Five a year. The belt cover of a powered leg swings about the hip on a fixed aluminium boss, 40° and back every 2.7 seconds. We need a bearing between them, which also serves as the pivot of two linkage bars.

Datum is the cover plate's inner face, measured outward. The plate fills 0–6 mm and has a 32 mm bore. The bars fill 6.2–9.2 and 9.4–12.4 mm, with 33 mm bores; they swing with the cover, and turn against it only when the leg's length is adjusted. The boss is 27.96 mm in diameter before hard anodising, which adds about 0.03 mm. It has a shoulder at −0.2 mm, and a circlip whose inner face is at 14.7 mm.

The radial load is up to 740 N. The bars must not drift outward. The bearing is greased at assembly, and should turn with the cover.

Three pieces share one axis here, so I use a single stepped sleeve in phosphor bronze, which runs well against the hard-anodised boss with grease.

The first 6 mm measures 32.04 mm and is pressed into the cover, so the sleeve swings with it. The next step, 32.95 mm, carries both bars with 0.05 mm of play. A 40 mm flange, 2 mm thick, keeps them on; it begins at 12.6 mm, 0.2 clear of the outer bar. The sleeve is 14.6 mm long and so has 0.1 mm of play before the circlip.

The bore is made 28.08 mm. The anodic coat takes about 0.03 mm, and pressing closes the bore by roughly as much, which leaves about 0.06 mm to run with.

Even if only the length inside the cover bears, the pressure is 740 / (28 × 6) = 4.4 MPa, low for bronze. Five a year are simply turned from bar in two chuckings.

CAD program (CadQuery, mm):

```python
"""Cover bush. It swings on the fixed, hard-anodised boss; its bore allows for that coat and for closing as it is pressed in. The cover plate's inner face lies at z = -2, and outward is -z."""

import cadquery as cq

BOSS_D = 28
COVER_Z = -2
COVER_T = 6
BAR_T = 3
BAR_PLAY = 0.2
EDGE = 0.4

BAR_ZS = [COVER_Z - COVER_T - k * (BAR_T + BAR_PLAY) for k in (1, 2)]  # outer faces of the two layers of bars
KEEPER_Z = BAR_ZS[1] - BAR_PLAY

seat = COVER_Z - COVER_T
bush = (
    cq.Workplane("XY", origin=(0, 0, KEEPER_Z - 2))
    .circle(40 / 2)
    .extrude(2)
    .edges(">Z")
    .chamfer(EDGE)
    .faces(">Z")
    .workplane()
    .circle((BOSS_D + 4.95) / 2)
    .extrude(seat - KEEPER_Z)
    .faces(">Z")
    .workplane()
    .circle((BOSS_D + 4.04) / 2)
    .extrude(COVER_Z - seat)
    .faces(">Z")
    .workplane()
    .hole(BOSS_D + 0.08)
    .faces("<Z or >Z")
    .edges()
    .chamfer(EDGE)
)

result = bush
```
